In a submerged bath pump, liquid returning from outside equipment must reach the eye of a suction impeller without much bath liquid being drawn in beside it. This part sits on the pump cup's flat top, 50 mm in diameter and of 0.91 mm stainless sheet, over an 18 mm eye on the shaft's axis; a 7.9 mm shaft turns through it at 2,850 rpm, and a fixed upright return pipe, 9.53 mm outside and 8 mm inside, slides in from above, 13.5 mm off the axis. Suction is about 0.3 bar, the liquid is water, glycol or oil from -40 to +200 °C, and 2,000 are needed yearly.

What is needed is a small closed room over the eye, with a pipe socket and a close passage for the shaft. It is turned from 304 bar, which suits the liquids and welds to the cup.

The piece is 44 mm in diameter, so 3 mm of flat remains round it for the weld. A recess of 38 mm, 7 mm deep, faces the cup. It is just wide enough for the whole pipe hole to open into it. The pipe's edge gives π x 8 x 7 = 176 mm² to spread through; the half that faces the shaft gives 88 mm² alone, against 50 mm² in the pipe.

The roof is left 9 mm thick for two reasons. It guides the pipe in a 9.7 mm hole, drilled off-centre, as a slip fit. It also makes the 9 mm shaft hole long, so that the 0.55 mm gap round the shaft throttles the leak of cold, thick oil. Shaft and chamber never touch, so neither wears.

Water is hardly held back by that length. The gap is 14.6 mm², and at 0.3 bar water passes it at about 5.8 m/s, which makes 85 mL/s or 5 L/min. Beside a pipe of 50 mm² that is too much, so the chamber alone misses this need until a closer ring of PTFE is added. That ring is asked of the pump's designer as a piece of its own, 14 mm outside, 8.2 mm inside and 4 mm thick. It lies loose on the flat roof round the shaft, and is put there before the cup is pushed up over the shaft. Suction holds it down, it can follow the shaft sideways, and it clears the pipe by 1.7 mm. It cuts the gap to 3.8 mm², which at 5.8 m/s lets in 22 mL/s, a little over 1 L/min. At -40 °C its bore shrinks by less than 0.1 mm and stays free of the shaft; at 200 °C it grows by about 0.2 mm and the gap to about 6 mm², still under half of what the chamber alone leaves. The ring may rub on the shaft and wear.

The model, in FreeCAD:

```python
"""Inlet chamber. Leads the return pipe to the suction impeller's eye; its long bore throttles the leak of thick liquids along the shaft; that of water needs a loose PTFE ring on its roof, a separate piece still to be added."""

import FreeCAD as App
import Part
from FreeCAD import Vector

SOCKET_D = 9.7
CHAMBER_D = 44
CHAMBER_H = 16
CHAMBER_BORE = 38
CHAMBER_DEEP = 7
SHAFT_HOLE = 9
RETURN_X = 13.5


def disc(d, low, high, x=0):
    return Part.makeCylinder(d / 2, high - low, Vector(x, 0, low))


chamber = disc(CHAMBER_D, 0, CHAMBER_H).cut([
    disc(SHAFT_HOLE, -1, CHAMBER_H + 1),
    disc(CHAMBER_BORE, -1, CHAMBER_DEEP),
    disc(SOCKET_D, -1, CHAMBER_H + 1, RETURN_X),
])

result = chamber.removeSplitter()
Part.show(result)
```
